To mill, the 85 mm quill of a drilling machine must be locked without being marked or pushed off its axis by a point. A 20 mm cross bore runs past the quill, its axis 48 mm from the quill's, and opens at the head's side, 75 from the middle plane. This part slides in from there; an M10 bolt with a 16 mm shoulder passes through it and draws it toward a threaded counterpart on the far side of that plane, and it must still have room to move when clamped, with 1.5 kN of side load on the spindle and 300 machines a year.

The bolt pulls along the bore, but the quill has to be pressed sideways, so the block is a wedge. It is turned from free-cutting bar to 19.9 mm, an easy slide in the bore, and drilled 10.2 for the bolt.

A flat is milled at its inner end, leaning 20 degrees to the bolt. Without friction each kilonewton of pull presses on the quill with 1 / sin 20 = 2.9 kN. The flat touches the quill along an upright line about 12 mm long instead of at a point.

The block starts 9 mm from the middle plane, which leaves room for the two to draw together. Its outer end is at 80, so it stands 5 mm out of the head, where the bolt's shoulder bears on it.

CAD program (build123d, mm):

```python
"""Plain lock block."""

from build123d import *

RUN = 0.04  # comes off a shaft that turns or slides in its bore
SPIGOT_PLAY = 0.1
EDGE = 0.4  # broken edges of turned pieces
QUILL_D = 85
QUILL_LOCK_X = -48
LOCK_BORE, LOCK_WEDGE, LOCK_GAP, LOCK_BLOCKS = 20, 20, 9, (31, 80)  # angle of the blocks' flats, and their ends from the head's middle
ADD = Mode.ADD
CUT = Mode.SUBTRACT


def block(x, y, z, mode=ADD):
    """A box between limits; one number is a half width."""
    spans = [(-s, s) if isinstance(s, (int, float)) else s for s in (x, y, z)]
    with Locations(tuple(sum(s) / 2 for s in spans)):
        Box(*(abs(b - a) for a, b in spans), mode=mode)


def disc(diameter, start, end, places=((0, 0),), mode=ADD):
    with Locations(*places), Locations((0, 0, (start + end) / 2)):
        Cylinder(diameter / 2, abs(end - start), mode=mode)


def bore(diameter, start, end, places=((0, 0),)):
    disc(diameter, start, end, places, CUT)


def sketch(outline, radius=0):
    """A face from its corners; a third number on a corner is its own radius."""
    with BuildSketch() as section:
        Polygon(*(p[:2] for p in outline), align=None)
        for u, v, r in ((*p, radius)[:3] for p in outline):
            if r:
                fillet(section.vertices().sort_by_distance((u, v, 0))[0], r)
    return section.sketch


def turned(profile, mode=ADD):
    """Revolves (radius, z) corners about z; a third number rounds the corner."""
    add(revolve(Plane.XZ * sketch(profile), Axis.Z, mode=Mode.PRIVATE), mode=mode)


def stepped(start, *steps, mode=ADD, ends=(EDGE, EDGE)):
    """A shaft with chamfered ends, or a bore, from (diameter, where it ends) steps."""
    profile, z = [], start
    for diameter, end in steps:
        profile += [(diameter / 2, z), (diameter / 2, end)]
        z = end
    if mode == ADD:
        (first, _), (last, _), (near, far) = profile[0], profile[-1], ends
        profile = [(first - near, start), (first, start + near), *profile[1:-1], (last, z - far), (last - far, z)]
    turned([(0, start), *profile, (0, z)], mode)


hole = 10.2
end = LOCK_BLOCKS[1]

with BuildPart() as wedge:
    stepped(LOCK_GAP, (LOCK_BORE - SPIGOT_PLAY, end))
    bore(hole, 0, end)
    with Locations(Pos(-QUILL_LOCK_X, 0, 0) * Rot(0, LOCK_WEDGE, 0)):
        block((QUILL_D - RUN) / 2, LOCK_BORE, LOCK_BORE, CUT)

result = wedge.part
```
